We need the reflector of a flood lamp, at least 450 mm across the rim, throwing a wide beam with a soft edge. Datum: its axis and the inside of its floor, z towards the mouth, y up.

- The bulb is 60 mm across; its tip is at z = 145.
- Floor: M5 press-in studs on a 56 mm radius at 34°, 154° and 274°; a central M16 cable gland; an M4 earth screw at (-18, 12); M5 press-in nuts, 6.4 mm shank, at (±74.5, -46.8).
- Two arms lie on the outside. Their M6 screws pass square through the wall at (±173.6, -109, 190), where the inside radius is 205 mm and the wall leans out 22.6°.
- A wire guard's hoop measures 503 mm inside when open and 497.6 mm closed. It must not slip off forwards.

Each arm screw brings up to 53 N. Keep it light. Dry rooms, 1,000 a year.

At 1,000 a year a bowl this size suits spinning over a mandrel. I use aluminium 3003, 1.5 mm, which comes to about 1.8 kg. It is spun in two stages with an anneal between.

The profile never narrows towards the mouth, so the bowl comes off the mandrel. A floor of 107 mm radius and a short neck lead into one arc, which passes through the 205 mm radius the arms need. The floor, neck and rim corners have 3 mm radii, twice the sheet.

Forty-two shallow rings, turned into the mandrel, blend the beam; the outer band stays smooth. At the mouth the wall steps out to a lip 498 mm across, on which the guard's hoop closes. A 2.5 mm flare ahead of it brings the rim to 502 mm, so the open hoop passes and the closed one is held.

Holes are drilled after spinning. Then the bowl is anodised, with the earth point masked.

CAD program (FreeCAD, mm):

```python
"""Reflector."""

import FreeCAD as App
import Part
from FreeCAD import Vector
from math import asin, cos, degrees, radians, sin, sqrt, tan

T = 1.5  # aluminium sheet
SIDES = (-1, 1)
CLEAR = {4: 4.5, 5: 5.5, 6: 6.6}  # clearance drills
CLINCH = {5: (6.4, 8.7, 2), 6: (8.7, 11, 4)}  # clinch nuts: hole, body, height
PILLAR_AT = (-18, 12)
PILLAR_HOLE = 5
SPIN_R = 3  # corners, on the mandrel's side
NECK, WAIST, MOUTH = (107, 17), (205, 190), (240, 293)
LIP, FLARE = (247.5, 302), 2.5
RIM = (LIP[0] + FLARE, LIP[1] + FLARE)
RIPPLE_FROM, RIPPLE_TO = 14, 268  # the field that softens the beam's edge, along the wall
RIPPLES, RIPPLE_H = 42, 0.3  # the field's rings, turned into the mandrel, and their height
GLAND_HOLE = 16.5
PLATE_STUD_D, PLATE_STUD_R, PLATE_CLOCK = 5, 56, 4
SCREW_DROP = 109
BOWL = Part.ArcOfCircle(*[Vector(r, 0, z) for r, z in (NECK, WAIST, MOUTH)])  # x is the radius, z the height
BOWL_CENTER, BOWL_R = BOWL.Center, BOWL.Radius
SCREW_CLOCK = -degrees(asin(SCREW_DROP / WAIST[0]))
ARM_SCREW_R = 88
BOLT_D = 6


def around(r, z, side):
    """The point or direction (r, z) turned to the wall screw on one side."""
    return Vector(side * r * cos(radians(SCREW_CLOCK)), r * sin(radians(SCREW_CLOCK)), z)


WALL_NORMAL = (Vector(WAIST[0], 0, WAIST[1]) - BOWL_CENTER).normalize()
WALLS = [(around(*WAIST, s), around(WALL_NORMAL.x, WALL_NORMAL.z, s)) for s in SIDES]  # point, direction outward


def polar(r, start, count=3):
    return [(r * cos(radians(start + 360 * k / count)), r * sin(radians(start + 360 * k / count))) for k in range(count)]


PLATE_STUDS = polar(PLATE_STUD_R, 30 + PLATE_CLOCK)
ARM_SCREWS = [(s * ARM_SCREW_R * cos(radians(SCREW_CLOCK)), ARM_SCREW_R * sin(radians(SCREW_CLOCK))) for s in SIDES]
REFLECTOR_HOLES = [(PLATE_STUD_D, PLATE_STUDS), (CLINCH[5][0], ARM_SCREWS), (PILLAR_HOLE, [PILLAR_AT])]


def on_bowl(along, out=0):
    """The (radius, z) so far along the wall from the neck, and so far outside it."""
    point = BOWL.value(BOWL.FirstParameter + along / BOWL_R)
    point = point + (point - BOWL_CENTER).normalize() * out
    return point.x, point.z


def reflector_profile():
    """Floor, neck, the bowl with its rippled field and smooth outer band, and the stepped rim.

    Each step is (is it an arc, its end point); all steps run on tangentially.
    """
    half = (RIPPLE_TO - RIPPLE_FROM) / (2 * RIPPLES + 1)
    field = [on_bowl(RIPPLE_FROM + k * half, RIPPLE_H) for k in range(1, 2 * RIPPLES + 1)]

    # centres of the corners where the bowl meets the neck and the rim
    reach = BOWL_R + SPIN_R
    neck_r = NECK[0] + SPIN_R
    neck_z = BOWL_CENTER.z - sqrt(reach**2 - (neck_r - BOWL_CENTER.x) ** 2)
    mouth_z = MOUTH[1] - SPIN_R
    mouth_r = BOWL_CENTER.x + sqrt(reach**2 - (mouth_z - BOWL_CENTER.z) ** 2)
    neck_end, mouth_start = [
        BOWL_CENTER + (Vector(r, 0, z) - BOWL_CENTER).normalize() * BOWL_R
        for r, z in ((neck_r, neck_z), (mouth_r, mouth_z))
    ]
    setback = SPIN_R * tan(radians(45 / 2))  # of the corner at the lip

    return [
        (False, (GLAND_HOLE / 2, 0)),
        (False, (NECK[0] - SPIN_R, 0)),
        (True, (NECK[0], SPIN_R)),
        (False, (NECK[0], neck_z)),
        (True, (neck_end.x, neck_end.z)),
        (True, on_bowl(RIPPLE_FROM)),
        *[(True, point) for point in field],
        (True, on_bowl(RIPPLE_TO)),
        (True, (mouth_start.x, mouth_start.z)),
        (True, (mouth_r, MOUTH[1])),
        (False, (LIP[0] - SPIN_R, MOUTH[1])),
        (True, (LIP[0], MOUTH[1] + SPIN_R)),
        (False, (LIP[0], LIP[1] - setback)),
        (True, (LIP[0] + setback * sqrt(0.5), LIP[1] + setback * sqrt(0.5))),
        (False, RIM),
    ]


def outside(points):
    """The ends of the profile's steps on the outer face of the sheet."""
    heading = Vector(1, 0, 0)
    places = [points[0] - Vector(0, 0, T)]
    for start, end in zip(points, points[1:]):
        chord = (end - start).normalize()
        heading = chord * (2 * heading.dot(chord)) - heading
        places.append(end + Vector(heading.z, 0, -heading.x) * T)
    return places


def draw(arcs, points):
    """The edges of one face of the sheet, from the floor to the rim."""
    heading = Vector(1, 0, 0)
    edges = []
    for arc, start, end in zip(arcs, points, points[1:]):
        chord = (end - start).normalize()
        if arc:
            toward = heading + chord  # the arc's middle
            middle = start + toward * ((end - start).Length / toward.dot(toward))
            edges.append(Part.Arc(start, middle, end).toShape())
        else:
            edges.append(Part.LineSegment(start, end).toShape())
        heading = chord * (2 * heading.dot(chord)) - heading
    return edges


def spun(profile, holes=()):
    arcs = [arc for arc, _ in profile[1:]]
    inner = [Vector(r, 0, z) for _, (r, z) in profile]
    outer = outside(inner)

    edges = draw(arcs, inner)
    edges.append(Part.LineSegment(inner[-1], outer[-1]).toShape())
    edges += reversed(draw(arcs, outer))
    edges.append(Part.LineSegment(outer[0], inner[0]).toShape())
    shell = Part.Face(Part.Wire(edges)).revolve(Vector(0, 0, 0), Vector(0, 0, 1), 360)
    # the seam runs through a wall screw's hole, so it splits no ring
    shell = shell.rotated(Vector(0, 0, 0), Vector(0, 0, 1), SCREW_CLOCK)

    for d, places in holes:
        for x, y in places:
            shell = shell.cut(Part.makeCylinder(d / 2, 4 * T, Vector(x, y, -2 * T)))
    return shell


reflector = spun(reflector_profile(), REFLECTOR_HOLES)
for point, outward in WALLS:
    reflector = reflector.cut(Part.makeCylinder(CLEAR[BOLT_D] / 2, 4 * T, point - outward * (2 * T), outward))

result = reflector
Part.show(result)
```
